- Fixed gear on a robot's neck. A pinion on the head's servo rolls round it and so nods the head.
- Datum: nod axis, a 6 mm steel axle.
- The pinion's axis is 30 mm away; ratio 1:1.
- It is screwed to a flat boss, 26 mm across, on the neck's lug. Two M3 screws come through the boss 9.5 mm either side of the axis and reach 6 mm past its face.
- Opposite, 9 mm from the boss, is the next lug.
- The head's fork turns round it with a hollow of 17 mm radius.
- Motion: 20° down, 25° up, at 45°/s, without lubrication service.
- Load: servo stall, 2.5 N m.
- 5 a year.

Equal gears on 30 mm centres have a pitch radius of 15 mm. Module 1 with 30 teeth gives that, and a tip radius of 16 mm, which leaves 1 mm to the fork's hollow.

At stall the teeth carry 2.5 / 0.015 = 167 N. With a 6 mm face the Lewis formula gives 167 / (6 × 1 × 0.36) = 77 MPa, which free-cutting brass stands. Brass is also easily hobbed and doesn't rust.

The 6 mm width matches the reach of the two screws, so their threads are full and nothing stands out on the far side. The gear is tapped M3 itself and needs no nuts in the narrow space between the lugs.

The bore is 6.03 mm, so the axle centres the gear while the screws are tightened. The teeth are thinned by 0.08 mm for backlash. Only part of the rim is ever used, but a full gear is simplest to hob.

The part in FreeCAD (millimetres):

```python
"""Nod gear."""

import math
import FreeCAD as App
import Part
from FreeCAD import Vector

AXLE_D = 6
GEAR_MODULE = 1
GEAR_TEETH = 30
GEAR_W = 6
GEAR_BORE = AXLE_D + 0.03
GEAR_BACKLASH = 0.08
GEAR_HOLES = [(0, -9.5), (0, 9.5)]


def gear_blank():
    """Involute teeth at 20 degrees, one of them on +x."""
    pitch = GEAR_MODULE * GEAR_TEETH / 2
    base, tip, root = pitch * math.cos(math.radians(20)), pitch + GEAR_MODULE, pitch - 1.25 * GEAR_MODULE

    def involute(r):
        angle = math.acos(min(base / r, 1))
        return math.tan(angle) - angle

    def flank(tooth, side, r):
        angle = 2 * math.pi * tooth / GEAR_TEETH + side * ((math.pi * GEAR_MODULE / 2 - GEAR_BACKLASH) / (2 * pitch) + involute(pitch) - involute(r))
        return Vector(r * math.cos(angle), r * math.sin(angle), 0)

    edges = []
    for k in range(GEAR_TEETH):
        edges += [
            Part.LineSegment(flank(k, -1, root), flank(k, -1, base)).toShape(),
            Part.Arc(*(flank(k, -1, r) for r in (base, pitch, tip))).toShape(),
            Part.LineSegment(flank(k, -1, tip), flank(k, 1, tip)).toShape(),
            Part.Arc(*(flank(k, 1, r) for r in (tip, pitch, base))).toShape(),
            Part.LineSegment(flank(k, 1, base), flank(k, 1, root)).toShape(),
            Part.LineSegment(flank(k, 1, root), flank(k + 1, -1, root)).toShape(),
        ]
    return Part.Face(Part.Wire(edges))


gear = gear_blank().extrude(Vector(0, 0, GEAR_W))
gear = gear.cut(Part.makeCylinder(GEAR_BORE / 2, GEAR_W))
for x, y in GEAR_HOLES:
    gear = gear.cut(Part.makeCylinder(3 / 2, GEAR_W, Vector(x, y, 0)))  # M3

result = gear
Part.show(result)
```
